We need the shaft that turns the disc of a 16 bar water valve through 90°. Heights are from the pipe's axis.

It runs in three 16 mm bushes, at -72.5 to -56.5, 57.5 to 77.5 and 134.5 to 158.5; the lowest bore is blind just below its bush. An O-ring of 15.5 mm bore sits in the top bush. The stem enters from above.

The disc's hub, bored 16 mm, spans -49.8 to 49.8. Two taper pins, 6 × 30 at 1:50, cross it at 20 and 35 along the pipe, thick end to the front. The gear above is bored 16 mm and spans 161 to 226, with a keyway for a 5 × 5 × 36 key centred at 190, on the side square to the pins.

Pressure puts 6.8 kN on each of the lower two bushes. A jammed disc can bring 190 N m. The stem is wetted if the seat leaks. Make 4,000 a year.

The jammed disc decides the material. At the pin holes a 15.9 mm shaft has about 520 mm³ of torsional section, so 190 N m gives 365 MPa in shear. Stainless 420 bar, quenched and tempered to a yield of 650 MPa, allows about 375. The margin is thin, but the bushes fix the diameter.

Pressure bends the stem between hub and neck bush: 6.8 kN × 17.7 mm = 120 N m, or about 305 MPa.

It is one plain diameter from -71 to 212, so it ends 1.5 mm above the lowest bush's lower end, clear of the blind bottom. Bar can therefore be centreless ground after cross-drilling, which also removes burrs. The 0.1 mm taken off the nominal 16 lets it turn in the bushes. Chamfers of 1 mm carry it past the O-ring. The keyseat is 3 mm deep with round ends, so the key cannot slide. The pin holes are drilled undersize and tapered together with the hub, so both pins bear in both parts.

The part in CadQuery (millimetres):

```python
"""Stem."""

import cadquery as cq

STEM_PLAY = 0.1
PIN_D, PIN_L, PIN_TAPER, PIN_ZS = 6, 30, 1 / 50, (20, 35)  # taper pins ISO 2339; their seats are finished through hub and stem together
PIN_GRIP = 0.02  # a pin is driven 1 further than it goes by hand
STEM_D, STEM_FROM, STEM_TO = 16, -71, 212
KEY_W = 5
KEY_L = 36
KEY_Z = 190
KEYSEAT = 3


def pin_r(y):
    """A taper pin's radius at y; its thick end is in front."""
    return (PIN_D + (PIN_L / 2 - y) * PIN_TAPER) / 2


def pin_seat(z):
    return (
        cq.Workplane("XY", origin=(0, 0, z))
        .polyline([
            (0, -PIN_L / 2),
            (pin_r(-PIN_L / 2) - PIN_GRIP / 2, -PIN_L / 2),
            (pin_r(PIN_L / 2) - PIN_GRIP / 2, PIN_L / 2),
            (0, PIN_L / 2),
        ])
        .close()
        .revolve(360, (0, 0, 0), (0, 1, 0))
    )


stem = (
    cq.Workplane("XY", origin=(0, 0, STEM_FROM))
    .circle((STEM_D - STEM_PLAY) / 2)
    .extrude(STEM_TO - STEM_FROM)
    .faces("<Z or >Z")
    .edges()
    .chamfer(1)
)
for z in PIN_ZS:
    stem = stem.cut(pin_seat(z))

keyseat = (
    cq.Workplane("YZ", origin=(STEM_D / 2 - KEYSEAT, 0, KEY_Z))
    .slot2D(KEY_L, KEY_W, 90)
    .extrude(KEY_W)
)

result = stem.cut(keyseat)
```
